- Datum: the crank's axis, which runs front to back through this part.
- The part is the rear running face of a steel press ram, 116 mm wide. The ram makes 35 mm strokes, 0.43 s each, between 64 above the axis and 67 below.
- 10 mm behind the ram's back stands a flat frame plate. A bearing of 90 mm outside diameter lies flush in it; its outer ring's end face starts at 82 mm and must be kept from moving forward.
- A shaft collar of 70 mm diameter turns in that 10 mm space.
- Two guides, 58 to 80 from the axis on each side and 132 high, are clamped through the part by M8 screws at ±69, at heights -42, 0 and 42.
- The 30 kN crimp acts 2.5 mm off the drive's line and tilts the ram with 75 N m.
- Oiled. Room: 89 to one side, 137 to the other, 71 up, 78 down.
- 150 a year.

Cast iron runs well against an oiled steel ram, and continuous-cast bar needs no pattern. The plate is milled to the 10 mm that the ram and frame plate leave.

The tilting moment presses one edge of the 96 mm high ram against it with 75 / 0.096 = 780 N, which is light for a face this size. The outline is 160 × 132 mm, the same as the guides' outer edges and height, so they sit on it fully. At the bottom of the stroke the ram overhangs by only 1 mm.

The central hole is 72 mm. It clears the collar by 1 mm all round and is still 10 mm smaller than the start of the bearing ring's end face, so the plate also holds the bearing in. The six 9 mm screw holes stay 6.5 mm outside the ram's edges, so the running face isn't interrupted there.

CAD program (CadQuery, mm):

```python
"""Way plate."""

import cadquery as cq

CLEARANCE = {3: 3.4, 4: 4.5, 5: 5.5, 6: 6.6, 8: 9, 10: 11, 12: 13.5}
RAM_T = 32
WAY_Y = (RAM_T / 2, 26)
WAY_W = 160
WAY_H = 132
GIB_SCREW_X, GIB_SCREW_Z = 69, (-42, 0, 42)
GIB_SCREWS = [(x, z) for x in (-GIB_SCREW_X, GIB_SCREW_X) for z in GIB_SCREW_Z]
COLLAR_D = 70

depth = WAY_Y[1] - WAY_Y[0]
plate = (
    cq.Workplane("XZ", origin=(0, WAY_Y[1], 0))
    .rect(WAY_W, WAY_H)
    .extrude(depth)
    .edges("|Y")
    .fillet(3)
    .faces("<Y")
    .workplane(centerOption="CenterOfBoundBox")
    .hole(COLLAR_D + 2)
    .pushPoints(GIB_SCREWS)
    .hole(CLEARANCE[8])
)

result = plate
```
